- Two of these close the ends of a servo motor's magnet rotor, and hold the putty that balances it. 40,000 a year.
- Shaft: steel, seat 36 r6 (+0.034 to +0.050). The discs are pushed on from the front and get no key. The rear one stops against a collar of 39 mm.
- Rotor core: 72 mm across, flat against the disc.
- Magnets: eight poles round the core, 3.5 mm thick at their crowns, ending level with the core. The disc touches their ends and must not short their field.
- Stator bore: 81 mm; nothing may stand out beyond the magnets.
- Speed 3000 rpm; the rotor runs hot.

Touching north and south poles at once, a disc of plain steel would lead the field straight across. Stainless 304 doesn't. I blank it from 3 mm sheet, with its holes pierced, then bore the middle, because a punched edge isn't a press fit.

It is 76 mm across: 2 mm beyond the core, so it stops the magnets endwise, and 1.5 below their crowns. Eight 6 mm holes at radius 29 take the putty. They are backed by the core's face and lie evenly, so that weight can be added near any angle.

The bore is 36 H7, which gives 0.009 to 0.050 mm of grip, with a 0.5 mm chamfer on the side that goes on first. Stainless grows more than the shaft, by about 5.5e-6 x 36 = 0.0002 mm a degree. The loosest pair therefore lets go some 45 K above room temperature. The rear disc is trapped by the collar; the front one is glued to its core as well.

CAD program (CadQuery, mm):

```python
"""Balance disc. Non-magnetic; it closes the row of magnets, and its holes take balancing putty"""

import cadquery as cq

LEAD = 0.5  # lead-in chamfers
CORE_SEAT_D = 36
POLES = 8
BALANCE_D, BALANCE_T, BALANCE_HOLE, BALANCE_R = 76, 3, 6, 29

disc = (
    cq.Workplane("XY")
    .circle(BALANCE_D / 2)
    .polarArray(BALANCE_R, 0, 360, POLES)
    .circle(BALANCE_HOLE / 2)
    .extrude(BALANCE_T)
    .faces(">Z")
    .workplane(origin=(0, 0, BALANCE_T))
    .cskHole(CORE_SEAT_D, CORE_SEAT_D + 2 * LEAD, 90)
)

result = disc
```
